- Stiffens a 2 mm aluminium bonnet from below, and leads its load into a hinge and a gas spring.
- Datum: the hinge axis, the hinge's centre line and the bonnet's underside.
- Hinge screws sit 16 ahead of the axis and 35 each side of the centre line, with nuts below.
- The spring's M6 ball stud is 100 ahead and 16 down. It bears on an upright face 18 inboard of the centre line, with its ball 11 further inboard.
- A cross rib 36 wide, centred 285 ahead, butts against the same face.
- Load: 60 N from the spring, and 250 N when the open bonnet is forced. A 50 N pull at the bonnet's edge, 520 ahead, may fall on one side alone.
- One each side, 60 a year.

The stud needs an upright face and the bonnet needs bending stiffness, so I fold a channel and weld its back to the bonnet. 5052-H32 welds well to the bonnet's aluminium.

It is 36 mm wide, which puts its inboard leg on the stud's face and lets it pass between the hinge screws. It runs from 8 to 303 mm ahead of the hinge, so the cross rib butts on over its full width.

At the stud the edge pull gives 50 × 420 = 21 N m. With 25 mm legs that is only about 32 MPa, across the stud's holes.

The stud decides the thickness. Its ball stands off the leg, so 250 N twists it with about 3.1 N m. Over a 25 mm strip, 3 mm sheet sees 83 MPa. In 2 mm it would be 180 MPa, close to the alloy's yield. Beside a weld the alloy softens and may yield at about 65 MPa, less than the 83, so the rib stays unwelded for 30 mm ahead of and behind the stud's holes.

Both legs have the 6.6 mm hole, so the same rib fits left and right.

The part in build123d (millimetres):

```python
"""Bonnet rib. Leads the bonnet's load into a hinge and a gas spring.
Drawn upside down: z points down from the bonnet's underside, and -x ahead from the hinge axis."""

from build123d import *

SIDES = (-1, 1)
SKIN = 2
RIB_X = (-303, -8)
RIB_W = 36
RIB_LEG = 25
RIB_T = 3
STRUT_TOP = (-100, 18)
CLEAR = {3: 3.4, 4: 4.5, 5: 5.5, 6: 6.6, 8: 9, 10: 11}  # clearance holes


def flat(plane, points):
    """Points in the plane's own x and y; those given in space are dropped onto it."""
    return [p if len(tuple(p)) == 2 else tuple(plane.to_local_coords(Vector(p)))[:2] for p in points]


def plate(plane, outline, t, holes=(), windows=()):
    """A flat of sheet on the plane. holes: (diameter, centres); windows: outlines."""
    with BuildSketch(plane) as blank:
        Polygon(*flat(plane, outline), align=None)
        for d, centres in holes:
            with Locations(*flat(plane, centres)):
                Circle(d / 2, mode=Mode.SUBTRACT)
        for window in windows:
            with BuildSketch(mode=Mode.SUBTRACT) as opening:
                Polygon(*flat(plane, window), align=None)
                fillet(opening.vertices(), 1)
    extrude(blank.sketch, t, dir=plane.z_dir)


def fold(plane, a, b, angle, t):
    """A bend of inner radius t along the edge a-b, which has the sheet on its right; a positive angle folds up. Gives the flange's plane: x along the edge, y outward."""
    start, end = (plane.from_local_coords(p) for p in (a, b))
    edge, lift = Plane(start, end - start, plane.z_dir), 2 * t if angle > 0 else -t
    section = Face(Wire.make_polygon([start, end, end + edge.z_dir * t, start + edge.z_dir * t]))
    revolve(section, Axis(start + edge.z_dir * lift, edge.x_dir * (1 if angle > 0 else -1)), abs(angle))
    return Plane(edge.location * Pos(0, 0, lift) * Rot(angle, 0, 0) * Pos(0, 0, -lift))


def flange(plane, a, b, angle, t, length, holes=(), windows=(), ears=0):
    """A bend and its flat, which may overhang the bend's ends by ears."""
    leg, width = fold(plane, a, b, angle, t), (Vector(b) - Vector(a)).length
    plate(leg, rectangle(-ears, 0, width + ears, length), t, holes, windows)
    return leg


def rectangle(x0, y0, x1, y1):
    return [(x0, y0), (x1, y0), (x1, y1), (x0, y1)]


ends = RIB_X
width = RIB_W
leg = RIB_LEG
t = RIB_T
holes = ()
leg_holes = [(CLEAR[6], [(STRUT_TOP[0], 0, STRUT_TOP[1] - SKIN)])]

edge = width / 2 - 2 * t
with BuildPart() as part:
    plate(Plane.XY, rectangle(ends[0], -edge, ends[1], edge), t, holes)
    for side in SIDES:
        flange(Plane.XY, *[(x, side * edge) for x in ends][::side], 90, t, leg - 2 * t, leg_holes)

result = part.part
```
